This is the cross-member at the bottom of a milking robot's carriage, joining two uprights whose inner faces are 424 mm apart. Take the fixed guide strip's running face as x 0, the member's underside as z 0 and mid-length as y 0. A roller 52 mm in diameter and 15 mm wide turns about an upright M10 bolt at x 26, y 0, between z 8 and 23, and must touch the strip. A plate with a second roller bolts on below with M10 at x 46, y ±165. Two cylinders, at y ±115, pull or push upright on lugs that stand on its outer face, with up to 5.5 kN and 2.8 kN. Fitters must see and reach the roller. 2,000 a year, in spray and manure.

The roller has to sit inside the member and still touch a strip outside it, so I choose a channel that is open toward the strip. It is folded from 4 mm stainless 304, 75 mm deep and 90 mm high, with its open edge at x 12. The roller then stands out by 12 mm.

With 5.5 kN and 2.8 kN at their places the moment reaches 474 N m. The section modulus is about 28,700 mm³, so bending gives 17 MPa. The lugs also twist the open channel, which is to be tested. The web is a flat wall for them.

A window of 90 x 44 mm in the middle of the web gives a view down on the roller and lies between the two pairs of lugs. The floor has three 11 mm holes for the M10 bolts. Laser and press brake make it in one piece.

CAD program (build123d, mm):

```python
"""Carriage foot. The guide strip's running face is at x 92 here, and the foot's underside at z 756."""

import math
from functools import cache
from build123d import *

BEND_R = {1.5: 2, 2: 2, 2.5: 3, 3: 4, 4: 5, 5: 8}  # inside radius for each gauge
FOOT = 6
STRIP_X = (84, 92)
UPRIGHT_Y = 215
UPRIGHT_Z = (756, 1995)
ROLLER_D = 52
X, Y, Z = Vector(1, 0, 0), Vector(0, 1, 0), Vector(0, 0, 1)
CUT, BOTH = Mode.SUBTRACT, (1, -1)


def at_x(x):
    """Sketch plane (y, z); extrudes toward +x."""
    return Plane.YZ.offset(x)


def at_y(y):
    """Sketch plane (x, z); extrudes toward -y."""
    return Plane.XZ.offset(-y)


def corners(points, radii, closed):
    """A wire of straights through the points, with an arc in each corner that has a radius."""
    edges, spots = [], []
    for k, (p, r) in enumerate(zip(points, radii)):
        if r:
            a, b = (points[k - 1] - p).normalized(), (points[(k + 1) % len(points)] - p).normalized()
            half = math.radians(a.get_angle(b)) / 2
            spots.append((p + a * (r / math.tan(half)), p + (a + b).normalized() * (r / math.sin(half) - r), p + b * (r / math.tan(half))))
        else:
            spots.append((p,))
    for k, spot in enumerate(spots):
        ahead = spots[(k + 1) % len(spots)][0]
        if len(spot) == 3:
            edges.append(Edge.make_three_point_arc(*spot))
        if (closed or k < len(spots) - 1) and (ahead - spot[-1]).length > 1e-4:
            edges.append(Edge.make_line(spot[-1], ahead))
    return Wire(edges)


def outline(*points, r=0):
    """A face from its corners: (x, y), rounded by r, or (x, y, radius)."""
    if sum(a[0] * b[1] - a[1] * b[0] for a, b in zip(points, points[1:] + points[:1])) < 0:
        points = points[::-1]
    return Face(corners([Vector(p[:2]) for p in points], [p[2] if len(p) > 2 else r for p in points], True))


def rect(x0, x1, y0, y1, r=0):
    return outline((x0, y0), (x1, y0), (x1, y1), (x0, y1), r=r)


def pad(w, h, r=0, x=0, y=0):
    return rect(x - w / 2, x + w / 2, y - h / 2, y + h / 2, r)


def folded(t, *points, r=None):
    """Section of a folded sheet. The points run along one face, and the sheet lies to their left."""
    r, p = r or BEND_R[t], [Vector(q) for q in points]
    ways = [(b - a).normalized() for a, b in zip(p, p[1:])]
    near, far = [], []
    for q, a, b in zip(p, ways[:1] + ways, ways + ways[-1:]):
        turn, back = a.cross(b).Z, q + Vector(-a.Y - b.Y, a.X + b.X) * (t / (1 + a.dot(b)))
        near.append((q.X, q.Y, (r + t * (turn > 0)) * (abs(turn) > 1e-6)))
        far.append((back.X, back.Y, (r + t * (turn < 0)) * (abs(turn) > 1e-6)))
    return outline(*near, *far[::-1])


def aim(at, way):
    """A place whose z axis points along way: for a screw, out of its head."""
    way = Vector(way).normalized()
    return Location(Plane(at, z_dir=way, x_dir=Y if abs(way.Y) < 1e-6 else X if abs(way.X) < 1e-6 else Z))


def row(way, points):
    return [aim(p, way) for p in points]


def holes(places, d, depth=15):
    """Round holes along z of each place, depth to either side of it."""
    with Locations(*places):
        Hole(d / 2, depth)


FOOT_X, FOOT_H, FOOT_T = (104, 179), 90, 4
FOOT_STUDS = [Pos(STRIP_X[1] + ROLLER_D / 2, 0, UPRIGHT_Z[0] + FOOT_T), Pos(STRIP_X[0] - ROLLER_D / 2, 0, UPRIGHT_Z[0])]
KEEPER_BOLTS = row(-Z, [(138, s * 165, UPRIGHT_Z[0] - FOOT) for s in BOTH])


@cache
def make_carriage_foot():
    low = UPRIGHT_Z[0]
    with BuildPart() as foot:
        extrude(at_y(UPRIGHT_Y - 3) * folded(FOOT_T, (FOOT_X[0], low), (FOOT_X[1], low), (FOOT_X[1], low + FOOT_H), (FOOT_X[0], low + FOOT_H)), 2 * UPRIGHT_Y - 6)
        extrude(at_x(FOOT_X[1]) * pad(90, 44, 8, 0, low + FOOT_H / 2), -FOOT_T, mode=CUT)  # window on the guide roller
        holes(FOOT_STUDS[:1], 11)
        holes(KEEPER_BOLTS, 11)
    return foot.part


result = make_carriage_foot()
```
